A curtain opener drives itself along by friction, with one wheel pressed up against the underside of an aluminium track. Design the tyre.

The track has a 6 mm slot along its middle, and the wheel runs centred under it. The plastic drum is 18 mm across and 18 mm wide. Six half-round ribs of 0.9 mm radius run along it, and a bead 20 mm across and 2.4 mm wide goes round its middle. The rolling diameter should be 24 mm under load, and the housing's bore is 26 mm.

The springs press the wheel on with 25 to 41 N, also while it stands still for months. It pulls with 11.5 N, both ways, and may slip at an end stop. It must leave no marks on a white track and must stay on without glue. Yearly need: 100,000.

Grip decides the material. In the weakest case 25 N must carry 11.5 N, a friction of 0.46, so I choose a non-marking EPDM of 60 Shore A and expect about 0.6. It is pressed in a mould.

The tread takes the drum's full 18 mm. After the slot and the 0.6 mm edge radii, 5.4 mm bears on each lip, far enough apart to hold the wheel square to the track.

Nothing is glued. The bore is moulded at 17.1 mm and stretched by 5% over the 18 mm drum. Six grooves fit the ribs and carry the torque, and a groove round the middle takes the bead, so the tyre can't walk off either way.

The free outside diameter is 24 mm. Stretching adds about 0.3 mm to the radius, and the track presses about as much back in. At 24.6 mm the tyre still clears the housing.

CAD program (CadQuery, mm):

```python
"""Tyre. Drawn unstretched: on the drum its radius grows by 0.3, about what the track presses it in."""

import cadquery as cq

WHEEL_D = 24
TREAD, TYRE_R = 18, 0.6  # bridges the track's slot, and is wide enough to set the robot plumb
DRUM_D = 18
BEAD_D, BEAD_W = 20, 2.4  # round the middle of the drum: it lies in a groove of the tyre and keeps it on both ways
DRUM_RIBS, DRUM_RIB_D, TYRE_STRETCH = 6, 1.8, 0.9  # the tyre is stretched by 5% and keyed by the ribs


def ribbed_drum(diameter):
    return (
        cq.Workplane("XY", origin=(0, 0, -TREAD / 2))
        .circle(diameter / 2)
        .extrude(TREAD)
        .polarArray(diameter / 2, 0, 360, DRUM_RIBS)
        .circle(DRUM_RIB_D / 2)
        .extrude(TREAD)
    )


tyre = (
    cq.Workplane("XY")
    .cylinder(TREAD, WHEEL_D / 2)
    .edges("%CIRCLE")
    .fillet(TYRE_R)
    .cut(ribbed_drum(DRUM_D - TYRE_STRETCH))
    .cut(cq.Workplane("XY").cylinder(BEAD_W, (BEAD_D - TYRE_STRETCH) / 2))
)

result = tyre
```
